A small coreless motor drives a pipette's lead screw through one gear pair. We need the pinion for the motor's shaft, 10,000 a year.

Datum is the motor's mounting face, with the shaft pointing down. The shaft is plain, 1.5 mm across, and ends 8 mm below that face. Screw heads take up the first 2.35 mm. The motor's bearings must not be loaded by pressing anything on.

The mating gear is acetal: 53 teeth, module 0.3, 20° pressure angle, profile shift -0.35. Its teeth lie 5.3 to 7.8 mm below the datum. The axes are 9.6 mm apart, and the motor can be shifted 0.15 mm either way to set the mesh. The reduction is to be about 4.8 to 1.

The motor gives 3.8 N mm continuously and turns at up to 6500 rpm, in both directions. The drive is closed inside the handle and is never washed.

53 / 4.8 gives 11 teeth, which also fits the 9.6 mm centres. So few teeth at 20° would be undercut at the root. A shift of +0.35 all but removes this, since 1 - 11/17 = 0.35. The pinion is then 4.1 mm over its teeth and 2.76 mm at the root.

It is turned from free-cutting brass bar and hobbed. There is no hub or collar, so the hob runs out freely at both ends.

The bore is 1.55 mm, which leaves a film of 0.025 mm round the shaft for retaining compound. It slides on without force, which spares the motor's bearings. The wall under the teeth is still 0.6 mm.

The pinion is 3.4 mm wide. Flush with the shaft's end, it overlaps the gear's teeth by 0.7 mm above and 0.2 mm below, so small errors in height do not narrow the contact.

The tooth force is 3.8 / 1.65 = 2.3 N, which gives 2.3 / (2.5 x 0.3 x 0.3) = 10 MPa at the root.

The model, in OpenSCAD:

```openscad
// Pinion. z = 0 is its lower end, flush with the shaft's end 8 mm below the motor's mounting face; z points up to the motor.

$fn = 96;

SIDES = [-1, 1];
MODULE = 0.3;
PINION_TEETH = 11;
SHIFT = 0.35;
PINION_BACKLASH = 0.02;
PINION_W = 3.4;
PINION_BORE = 1.55;

FLANK_STEPS = 12;
eps = 0.01;

// Involute function, in degrees.
function involute(a) = tan(a) * 180 / PI - a;

function polar(r, a) = r * [cos(a), sin(a)];

// Centre of the circle through three points.
function arc_centre(p, q, r) =
    let (u = q - p, v = r - p)
    p + [v.y * (u * u) - u.y * (v * v), u.x * (v * v) - v.x * (u * u)] / (2 * cross(u, v));

// Points of the arc from p through q to r, for arcs under a half turn.
function arc(p, q, r) =
    let (
        c = arc_centre(p, q, r),
        start = atan2(p.y - c.y, p.x - c.x),
        turn = atan2(r.y - c.y, r.x - c.x) - start,
        sweep = turn - 360 * round(turn / 360)
    )
    [for (i = [0:FLANK_STEPS]) c + polar(norm(p - c), start + sweep * i / FLANK_STEPS)];

// Outline of an involute spur gear of 20 degrees, with a tooth on x.
module teeth(count, shift, backlash) {
    pitch = MODULE * count / 2;
    angle = 20;
    base = pitch * cos(angle);
    tip = pitch + MODULE * (1 + shift);
    root = pitch - MODULE * (1.25 - shift);
    middle = (root + tip) / 2;

    function half(r) =
        (90 + (2 * shift * tan(angle) - backlash / MODULE) * 180 / PI) / count
        + involute(angle) - involute(acos(min(base / r, 1)));
    function at(r, k, s) = polar(r, 360 * k / count + s * half(r));

    polygon([
        for (k = [0:count - 1], s = SIDES)
            let (radii = s < 0 ? [root, middle, tip] : [tip, middle, root])
            each arc(at(radii[0], k, s), at(radii[1], k, s), at(radii[2], k, s))
    ]);
}

difference() {
    linear_extrude(PINION_W)
        teeth(PINION_TEETH, SHIFT, PINION_BACKLASH);
    translate([0, 0, -eps])
        cylinder(d = PINION_BORE, h = PINION_W + 2 * eps);
}
```
